This link joins a walking robot's hip servo to the fork that carries the rest of the leg; 18 a year. Origin: swing axis at the servo's mid-height, z up, x outward, mm.
- Above: servo horn Ø22, face at z = 20, four M2 threads on Ø16.
- Below: fixed journal Ø7.7 from z = −19.7 to −24.4, on which the link turns. It is a bush with a Ø12 head below, screwed to the servo from below once the link has slid on from outside.
- It swings ±90° round body decks that reach 20 from the axis and z = ±17.6. Screw heads rise to ±19.2 outside radius 13.7.
- Outward: the next fork's flat back lies at x = 26.5. It is 2.28 thick and 24 high, with a Ø8 centre hole and four M2 holes at ±8.5. It must sit central and square.
- Worst landing: 4.1 N·m tipping the leg up about the hip. The swing servo stalls at 1.8 N·m.

The landing moment decides the shape: a U gripping the servo above and below. With 4 mm cheeks whose middles are 44 mm apart, 4.1 N·m becomes 93 N in each.

The web is 5.5 mm thick. At its nut pockets I estimate 93 × 13.5 / 72 mm³ = 17 MPa, about half of what ABS bears along its layers. So it is printed solid, lying on its side, with every layer running round the U. Eighteen a year do not justify a mould.

The web's inside is 21 mm from the axis, 1 mm clear of the decks. A rib under the upper cheek, from radius 11.15 to 13.15 mm, stops the fork on the horn's rim and passes the screw heads by 0.5 mm. Countersunk screws then centre it. The lower hole is Ø8, with 0.3 mm of play on the journal.

On the back, a Ø7.8 spigot centres the next fork, and two lips 24.2 mm apart hold it square. Each cheek also has a 4 × 11 mm slot.

The model, in CadQuery:

```python
"""Hip fork. Straddles the hip servo: the upper cheek on the horn, the lower one on the bush."""

import math
import cadquery as cq

HIP_REACH = 26.5
CLEAR = {2: 2.2, 2.5: 2.7, 3: 3.4}  # clearance holes
SUNK_HEAD = {2: (4.48, 1.3), 3: (6.72, 2)}  # ISO 10642: head, key
NUT_AF = 4
NUT_H = 1.6
HORN_D, BOLT_CIRCLE, HUB_HOLE = 22, 16, 8  # Dynamixel horn face: M2 on a 16 mm circle
AX_HORN_Z = 20
LEAD_IN = 0.3
FORK_W, FORK_CORNER = 24, 3
FORK_T, FORK_WEB = 4, 5.5
FORK_BOLTS = [(x, y) for x in (-8.5, 8.5) for y in (-8.5, 8.5)]  # join the two forks back to back
FORK_SLOT_X, FORK_SLOT = 17, (4, 11)
FORK_SINK, FORK_LEAD_IN = 1, 0.8  # the countersunk horn screws centre themselves and leave no play; a chamfer inside each cheek
NEST_PLAY, NEST, NEST_ANGLE = 0.15, (2, 1.5), 110  # a rib under the upper cheek stops the fork on the horn's rim
SPIGOT_D, SPIGOT_BORE, SPIGOT_L = 7.8, 5.4, 2  # centres the lift fork
LIP_PLAY, LIP = 0.1, (2, 1.5)  # two lips take the lift fork's edges and clock it


def circle_of(angles):
    return [(BOLT_CIRCLE / 2 * math.cos(math.radians(a)), BOLT_CIRCLE / 2 * math.sin(math.radians(a))) for a in angles]


CROSS = circle_of(range(0, 360, 90))

inner, outer, web = AX_HORN_Z, AX_HORN_Z + FORK_T, HIP_REACH - FORK_WEB

fork = (
    cq.Workplane("XY", origin=(0, 0, -outer))
    .moveTo(0, -FORK_W / 2)
    .lineTo(HIP_REACH, -FORK_W / 2)
    .lineTo(HIP_REACH, FORK_W / 2)
    .lineTo(0, FORK_W / 2)
    .threePointArc((-FORK_W / 2, 0), (0, -FORK_W / 2))
    .close()
    .extrude(2 * outer)
    .edges("|Y and >X")
    .chamfer(FORK_CORNER)
)
opening = (
    cq.Workplane("XY")
    .box(2 * HIP_REACH, 2 * FORK_W, 2 * inner)
    .edges("|Y")
    .fillet(2.5)
    .translate((web - HIP_REACH, 0, 0))
)
hub = cq.Workplane("XY", origin=(0, 0, -outer)).circle(HUB_HOLE / 2).extrude(2 * outer)
slot = (
    cq.Workplane("XY")
    .box(*FORK_SLOT, 2 * outer)
    .edges("|Z")
    .fillet(1.5)
    .translate((FORK_SLOT_X, 0, 0))
)
fork = fork.cut(opening).cut(hub).cut(slot)

# lead-in round the tips of both cheeks
for s in (1, -1):
    tip = (
        cq.Workplane("YZ")
        .polyline([
            (FORK_W / 2 - FORK_LEAD_IN, s * inner),
            (FORK_W / 2, s * inner),
            (FORK_W / 2, s * (inner + FORK_LEAD_IN)),
        ])
        .close()
        .revolve(180, (0, 0, 0), (0, 1, 0))
    )
    fork = fork.cut(tip)

nest = (
    cq.Workplane("XZ")
    .moveTo(HORN_D / 2 + NEST_PLAY, inner - NEST[1])
    .rect(*NEST, centered=False)
    .revolve(NEST_ANGLE, (0, 0, 0), (0, 1, 0))
    .rotate((0, 0, 0), (0, 0, 1), -NEST_ANGLE / 2)
)
spigot = (
    cq.Workplane("YZ", origin=(HIP_REACH, 0, 0))
    .circle(SPIGOT_D / 2)
    .extrude(SPIGOT_L)
    .faces(">X")
    .edges()
    .chamfer(LEAD_IN)
)
lips = (
    cq.Workplane("YZ", origin=(HIP_REACH, 0, 0))
    .rarray(1, FORK_W + 2 * LIP_PLAY + LIP[0], 1, 2)
    .rect(FORK_W, LIP[0])
    .extrude(LIP[1])
    .faces(">X")
    .edges("|Y")
    .chamfer(LEAD_IN)
)
fork = fork.union(nest).union(spigot).union(lips)

# lead-in for the bush
fork = fork.cut(
    cq.Workplane(obj=cq.Solid.makeCone(HUB_HOLE / 2 + 0.5, HUB_HOLE / 2, 0.5, pnt=cq.Vector(0, 0, -outer)))
)

fork = (
    fork.copyWorkplane(cq.Workplane("XY", origin=(0, 0, outer - FORK_SINK)))
    .pushPoints(CROSS)
    .circle(SUNK_HEAD[2][0] / 2)
    .cutBlind(FORK_SINK)
    .pushPoints(CROSS)
    .cskHole(CLEAR[2], SUNK_HEAD[2][0], 90, depth=FORK_T)
)

bores = (
    cq.Workplane("YZ", origin=(web, 0, 0))
    .circle(SPIGOT_BORE / 2)
    .pushPoints(FORK_BOLTS)
    .circle(CLEAR[2] / 2)
    .extrude(FORK_WEB + SPIGOT_L)
)
# nut pockets
nuts = (
    cq.Workplane("YZ", origin=(web, 0, 0))
    .pushPoints(FORK_BOLTS)
    .polygon(6, (NUT_AF + 0.2) / math.cos(math.radians(30)))
    .extrude(NUT_H)
)

result = fork.cut(bores).cut(nuts)
```
